Above the doors of a welded floor cabinet, and above its rear panel, a rail joins the corner posts. It spans the 864 mm between them, flush with their outer faces, and fills the 96 mm from the top of the opening to the top of the frame. Doors and panel are 22 mm deep and shut flush with the frame; they leave gaps of 3 and 2 mm under the rail, which it has to cover from behind, and the doors need a stop. On the left door a bevelled spring bolt of 6.5 mm, 100 mm left of the middle and 12 mm behind the face, must catch by rising 6 mm past the edge of the opening. Two flat switch brackets are welded on behind the stop. The cabinet is lifted by its posts with vertical slings, so the rail carries little; 600 a year, for indoor use.

Stop, gap cover and catch can all come from one folded edge. The rail is 2 mm DC01, laser-cut with its slots and folded three times.

At the bottom the sheet turns inward and then down, so that a lip stands 22 mm behind the face, just where a shut door ends. It hangs 15 mm into the opening and laps 12 mm behind a door and 13 mm behind the rear panel. Its back is straight over the lowest 13 mm, enough to weld a flat bracket on.

The spring bolt rides over the rounded front fold and rises into a slot of 14 × 8.5 mm. That leaves 1 mm before and behind the bolt, so the door doesn't rattle far, and 3.75 mm on each side for a door that hangs a little off. A second slot lies 100 mm right of the middle.

A plain flange, 30 mm deep, stiffens the upper edge.

The part in FreeCAD (millimetres):

```python
"""Face head."""

import FreeCAD as App
import Part
from FreeCAD import Vector
import math

FRAME_T = 2
WIDTH = 1000
POST_W = 68
RAIL_H = 96
RAIL_FLANGE = 30
REBATE, LIP = 22, 15
FRONT_OPENING = WIDTH - 2 * POST_W
PEG_IN = 12
DOOR_BOLT_X = -100
DOOR_BOLT_SLOT = (14, 8.5)
BOTH = (-1, 1)


def folded(points, t):
    """Section of a sheet that is folded square along a centre line."""
    line = [Vector(0, y, z) for y, z in points]
    normals = [Vector(1, 0, 0).cross(b - a).normalize() * (t / 2) for a, b in zip(line, line[1:])]
    shifts = [normals[0], *(a + b for a, b in zip(normals, normals[1:])), normals[-1]]
    left = [(point + shift, 0) for point, shift in zip(line, shifts)]
    right = [(point - shift, 0) for point, shift in zip(line, shifts)]
    for k in range(1, len(line) - 1):
        inner, outer = (left, right) if normals[k - 1].cross(normals[k]).x > 0 else (right, left)
        inner[k] = (inner[k][0], t)
        outer[k] = (outer[k][0], 2 * t)

    corners = [*right, *reversed(left)]
    edges = []
    start = corners[-1][0]
    for k, (corner, radius) in enumerate(corners):
        if radius == 0:
            edges.append(Part.LineSegment(start, corner).toShape())
            start = corner
            continue
        u = (corners[k - 1][0] - corner).normalize() * radius
        v = (corners[k + 1][0] - corner).normalize() * radius
        middle = corner + (u + v) * (1 - math.sqrt(0.5))
        edges.append(Part.LineSegment(start, corner + u).toShape())
        edges.append(Part.Arc(corner + u, middle, corner + v).toShape())
        start = corner + v
    return Part.Face(Part.Wire(edges))


def profile(points, t, length):
    """A folded length along x; the points are its centre line in y and z."""
    section = folded(points, t).translated(Vector(-length / 2, 0, 0))
    return section.extrude(Vector(length, 0, 0))


def frame_rail(length, height):
    """Rail between two posts. The edge that borders an opening has a rebate, the other a plain flange."""
    mid = FRAME_T / 2
    low = [(REBATE + mid, -LIP), (REBATE + mid, mid)]
    high = [(RAIL_FLANGE, height - mid)]
    return profile([*low, (mid, mid), (mid, height - mid), *high], FRAME_T, length)


def slot(x, y, length, width, depth):
    """Slot along x, centred on x and y, from z = 0 up."""
    r = width / 2
    a = length / 2 - r
    wire = Part.Wire([
        Part.LineSegment(Vector(x - a, y - r, 0), Vector(x + a, y - r, 0)).toShape(),
        Part.Arc(Vector(x + a, y - r, 0), Vector(x + a + r, y, 0), Vector(x + a, y + r, 0)).toShape(),
        Part.LineSegment(Vector(x + a, y + r, 0), Vector(x - a, y + r, 0)).toShape(),
        Part.Arc(Vector(x - a, y + r, 0), Vector(x - a - r, y, 0), Vector(x - a, y - r, 0)).toShape(),
    ])
    return Part.Face(wire).extrude(Vector(0, 0, depth))


member = frame_rail(FRONT_OPENING, RAIL_H)
for side in BOTH:
    member = member.cut(slot(side * DOOR_BOLT_X, PEG_IN, *DOOR_BOLT_SLOT, FRAME_T))

result = member
Part.show(result)
```
